- Upper plate of a quadcopter's arm clamp; it also carries the circuit boards.
- Datum: plate centre on its underside, x right, y to the tail.
- Four 7 mm arms lie below, at 40° to x. M3 clamp screws rise at (±36.8, ±30.9), (±20, ±26) and (±13.5, ±34); their threads must be held here, except at (±13.5, +34), where 5.5 mm standoffs take them.
- 4 mm dowels stand 2 mm proud of the arms at (±28.6, ±34.4) and guide the plate on.
- Four M3 board screws at (±15.25, ±15.25) are gripped by this plate alone. Board components start at z = 6.
- Side guards' pegs, 7 × 2.5 mm and 2.5 mm long, enter at (±23.55, ±12) and float 1 mm along y.
- Soft motor leads cross the upper edge.
- Each arm pushes or pulls in the plate's plane with up to 1.4 kN.
- Every gram counts. 50,000 a year.

The plate works in its own plane, so I rout it from 3 mm aluminium 7075 sheet. Four pockets, 2 mm deep from below, leave a 1 mm skin and full thickness round the screws. Across the keel two arms pull with 2 × 1.4 × cos 40° = 2.1 kN over about 68 mm², or 31 MPa on average; the corners of the central window see more, but the metal yields at 500 MPa.

Fourteen 4.2 mm holes take self-clinching M3 nuts, whose low bodies fit under the boards. Their upper edges stay sharp for the nuts to grip. The clamp and dowel holes have 0.4 mm lead-ins from below, where screws and dowels enter. The dowel holes are 4.6 mm, because they only guide.

The peg slots are 2.6 mm wide with an 8 mm straight, which gives the float. A 0.6 mm bevel round the upper edge spares the leads.

The model, in build123d:

```python
"""Middle plate."""

import math
from build123d import *

ARM_ANGLE = 40
MIDDLE_T = 3
CORNER_R = 1.5
INSIDE_R = 2.5
BEVEL = 0.6
PRESS_NUT_HOLE = 4.2
MIDDLE_POST = (13.5, 34)
ARM_SCREW_R = 48
ROOT_SCREW = (20, 26)  # each arm's third clamp screw
STACK = 30.5  # the standard square of board screws
WING = [(29.5, 14), (46.5, 28.5), (46.5, 32), (38, 40.5)]
WING_ROOT_Y = 39.5
CENTRE_WINDOW = [(0, -16), (8, -6), (8, 6), (0, 16)]
SKIN = 1
POCKET_R = 2.5
KEEL_POCKET = [(10.5, 17), (15, 22), (15, 29), (9, 29), (9, 37.5)]
MIDDLE_POCKETS = ([KEEL_POCKET, [(x, -y) for x, y in KEEL_POCKET]], [[(10, -10.5), (20.3, -10.5), (20.3, -4.8), (27.5, -4.8), (27.5, 4.8), (20.3, 4.8), (20.3, 10.5), (10, 10.5)]])
OUTER_DOWEL, INNER_DOWEL = (44, 8), (19.5, 12)  # in the arm's axes
DOWEL_CLEAR = 4.6
POST_CLEAR = 3.4
LEAD_IN = 0.4
GUARD_X = 24.8
GRIP_T = 2.5
PEG_Y = 12
PEG_W = 7
PEG_PLAY = 0.1
PEG_FLOAT = 1
PEG_CHAMFER = 0.3
FLIP = Rot(180, 0, 0)


def pair(*points):
    """Each point and its mirror image across the keel."""
    return [(side * x, y) for x, y in points for side in (1, -1)]


def four(*points):
    """Each point in all four quarters."""
    return [(x, end * y) for x, y in pair(*points) for end in (1, -1)]


def whole(half):
    """A symmetric outline from its right half."""
    return half + [(-x, y) for x, y in reversed(half) if x]


def turned(x, y, angle):
    c, s = math.cos(math.radians(angle)), math.sin(math.radians(angle))
    return x * c - y * s, x * s + y * c


def outline(points, radius=0):
    """A polygon with round corners, facing up."""
    area = sum(a[0] * b[1] - b[0] * a[1] for a, b in zip(points, points[1:] + points[:1]))
    with BuildSketch(mode=Mode.PRIVATE) as sketch:
        Polygon(*(points if area > 0 else points[::-1]), align=None)
        if radius:
            fillet(sketch.vertices(), radius)
    return sketch.sketch


def routed(points):
    """A plate's outline: small radii outside, and the cutter's in its inside corners."""
    inside = [Vector(b) for a, b, c in zip(points[-1:] + points, points, points[1:] + points[:1]) if (Vector(b) - Vector(a)).cross(Vector(c) - Vector(b)).Z < 0]
    with BuildSketch(mode=Mode.PRIVATE) as sketch:
        add(outline(points))
        for corners, radius in ((inside, INSIDE_R), ([Vector(p) for p in points], CORNER_R)):
            fillet([v for v in sketch.vertices() if any((Vector(v) - p).length < 0.01 for p in corners)], radius)
    return sketch.sketch


def at(points, z, turn=Rot()):
    return [Pos(x, y, z) * turn for x, y in points]


def across(points):
    return [(-x, y) for x, y in points]


ARM_SCREW = turned(ARM_SCREW_R, 0, ARM_ANGLE)
STACK_SCREW = (STACK / 2, STACK / 2)
SANDWICH_HOLES = four(ARM_SCREW, MIDDLE_POST, ROOT_SCREW)
POST_HOLES = pair(MIDDLE_POST)
ARM_NUTS = [p for p in SANDWICH_HOLES if p not in POST_HOLES]
DRIVER_HOLES = four(STACK_SCREW)
OUTER_DOWELS, INNER_DOWELS = (four(turned(*p, ARM_ANGLE)) for p in (OUTER_DOWEL, INNER_DOWEL))
FRONT_WING = [(x, -y) for x, y in reversed(WING)]


def plate_pockets(on_keel, beside):
    return [outline(points, POCKET_R) for points in [*map(whole, on_keel), *beside, *map(across, beside)]]


def middle_outline():
    return routed(whole([(8, -WING_ROOT_Y)] + FRONT_WING + WING + [(8, WING_ROOT_Y)]))


def middle_windows():
    return [outline(whole(CENTRE_WINDOW), INSIDE_R)]


def peg_slots():
    width = GRIP_T + PEG_PLAY
    with BuildSketch(mode=Mode.PRIVATE) as slots:
        with Locations(*four((GUARD_X - GRIP_T / 2, PEG_Y))):
            SlotCenterToCenter(PEG_W + PEG_FLOAT, width, rotation=90)
    return slots.faces()


with BuildPart() as plate:
    extrude(middle_outline(), MIDDLE_T)
    chamfer(plate.edges().group_by(Axis.Z)[-1], BEVEL)
    extrude(peg_slots(), MIDDLE_T, mode=Mode.SUBTRACT)
    chamfer([edge for wire in plate.faces().sort_by(Axis.Z)[-1].inner_wires() for edge in wire.edges()], PEG_CHAMFER)
    for window in middle_windows():
        extrude(window, MIDDLE_T, mode=Mode.SUBTRACT)
    for pocket in plate_pockets(*MIDDLE_POCKETS):
        extrude(pocket, MIDDLE_T - SKIN, mode=Mode.SUBTRACT)
    with Locations(*DRIVER_HOLES):
        Hole(PRESS_NUT_HOLE / 2)
    for places, size in ((ARM_NUTS, PRESS_NUT_HOLE), (POST_HOLES, POST_CLEAR), (OUTER_DOWELS, DOWEL_CLEAR)):  # the upper edges stay sharp, for the nuts to clinch
        with Locations(*at(places, 0, FLIP)):
            CounterSinkHole(size / 2, size / 2 + LEAD_IN, counter_sink_angle=90)

result = plate.part
```
